Six ring magnets of brittle SmCo, 32 js6 outside, 24 mm inside and 3 mm high, form the spinning half of a vacuum pump's upper bearing, and this carrier holds them on the shaft at 60,000 rpm and up to 100 °C, all but free of tension. Measured from its lower end, it presses on a 12.03 mm shaft seat 8 mm long, holds the magnets from 18 to 36 mm with a 3 mm keeper ring above, and clears a fixed post, 23 mm across, that hangs inside down to 9.15 mm. The rotor round it leaves a 21 mm well up to 5.5 mm and a 37 mm bore above that, and a fixed hub stands at 40 mm; 2,000 are needed a year.

Left free, a magnet ring of 28 mm mean diameter would carry 8,500 x 88² = 66 MPa of tension at speed, too much for SmCo. The carrier must therefore squeeze the magnets and go on doing so when hot.

Titanium grade 5 is strong, not magnetic, and expands about as much as the magnets. Aluminium would open some 0.04 mm more at 100 °C and give up over half of the least interference. The magnet bore is 31.92 H6, which makes the fit 0.056 to 0.088 mm tight. The magnets go in cold with the carrier heated.

The wall round them is 2 mm and the outside 36 mm, leaving 0.5 mm to the rotor. A ledge at 18 mm carries the stack. Below it the bore is 28 mm, 2.5 mm clear of the post. The foot narrows to 20 mm to enter the well.

Shaft and magnet bores are turned in one chucking, for balance.

The model, in build123d:

```python
"""Magnet carrier."""

from build123d import *

EDGE = 0.4
WELL_D = 21
WELL_Z = 19
MOUTH_D = 37
MOUTH_Z = 25
RINGS = 6
RING_H = 3
OUTER_RING = (24, 32)
CARRIER_D, CARRIER_FOOT_D, CARRIER_FIT_D, RING_SEAT = MOUTH_D - 1, WELL_D - 1, 12, OUTER_RING[1] - 0.08
CARRIER_FLOOR = 8
CARRIER_BORE = 28
RING_Z = 18
KEEPER_H = 3
KEEPER_Z = RING_Z + RINGS * RING_H


def section(*points):
    """Half the section of a turned piece."""
    with BuildSketch(Plane.XZ) as half:
        Polygon(*[(d / 2, z) for d, z, *_ in points], align=None)
        for d, z, size in (p for p in points if len(p) == 3):
            chamfer(half.vertices().sort_by_distance((d / 2, z))[0], size)
    return half.sketch


under, top = MOUTH_Z - WELL_Z, KEEPER_Z + KEEPER_H
with BuildPart() as carrier:
    revolve(section((CARRIER_FIT_D, 0, EDGE), (CARRIER_FOOT_D, 0, EDGE), (CARRIER_FOOT_D, under), (CARRIER_D, under, EDGE), (CARRIER_D, top),
                    (RING_SEAT, top, EDGE), (RING_SEAT, RING_Z), (CARRIER_BORE, RING_Z), (CARRIER_BORE, CARRIER_FLOOR),
                    (CARRIER_FIT_D, CARRIER_FLOOR)), Axis.Z)

result = carrier.part
```
